This part turns with a microscope's focus shaft. It drives the pinion by friction and brakes the shaft, so that the stage stays where it is put.

- Datum: the brake face on the left arm half, an ABS ring of 6.8 mm inside and 11.6 mm outside diameter, square to the shaft.
- Shaft: 3 mm steel, plain at this place; only its 2.5 mm ends are knurled. The part must stay fast on it at 0.1 N m.
- Pinion: acetal, with a cup that will copy this part's flank. The cup's mouth lies 1.6 mm from the datum and its floor 5 mm.
- A spring presses the pinion toward the datum with 20 N.
- The pinion must slip between 0.03 and 0.07 N m, and must never jam. Expect friction of 0.15 to 0.3.
- Needed: 50,000 a year.

One 20 N spring has to load both friction faces, so the part is a cone: its flat base brakes on the arm and its flank drives the cup.

Nylon runs well against both acetal and ABS, and a simple two-part mould opening at the base makes it.

The base is 12 mm across and covers the brake ring. The flank leans 25 degrees from the axis. Friction of 0.3 corresponds to 17 degrees, so the cup can't wedge on it. At 4.5 mm long, the cone ends 0.5 mm short of the cup's floor, and the load stays on the flank.

The flank touches from 5.25 to 3.9 mm radius, 4.6 mm on average. The slip torque is friction x 20 N x 4.6 mm / sin 25°: 33 N mm at 0.15 and 65 N mm at 0.3, inside the range asked for.

On a plain shaft the 2.94 mm bore is a press fit, 0.06 mm tight. With nylon at 1,200 MPa that gives about 15 MPa and, at friction of 0.2, 0.19 N m when new. Swelling in moist air takes about 0.02 mm of the fit and creep about half of the pressure left, so only about 0.06 N m remains, and on the plain shaft the part misses the 0.1 N m asked for. Before it is made, the shaft's designer must add a straight knurl midway under the cone, 4 mm long and 3.1 mm across its 18 crests. They stand 0.05 mm proud of the shaft and bite into the bore, with flanks of 18 x 4 x 0.05 = 3.6 mm² in all. At 0.1 N m these carry 66 N, or 18 MPa. Moist nylon yields at about 40 MPa, so with the knurl the cone will stay fast.

CAD program (FreeCAD, mm):

```python
"""Clutch cone. Fast on the shaft: its base brakes on the left arm, and its flank drives the pinion.

The shaft runs along z. The brake face lies at z = -10, and the cone narrows toward +z.
"""

import math

import FreeCAD as App
import Part
from FreeCAD import Vector

shaft_d = 3
brake_x = 10
brake_d = 12
cone_angle = 25
cone_l = 4.5

top_r = brake_d / 2 - cone_l * math.tan(math.radians(cone_angle))
cone = Part.makeCone(brake_d / 2, top_r, cone_l, Vector(0, 0, -brake_x))

bore_r = (shaft_d - 0.06) / 2  # holds 0.1 N m only once the shaft has a knurl here
bore = Part.makeCylinder(bore_r, cone_l + 2, Vector(0, 0, -brake_x - 1))

result = cone.cut(bore)
Part.show(result)
```
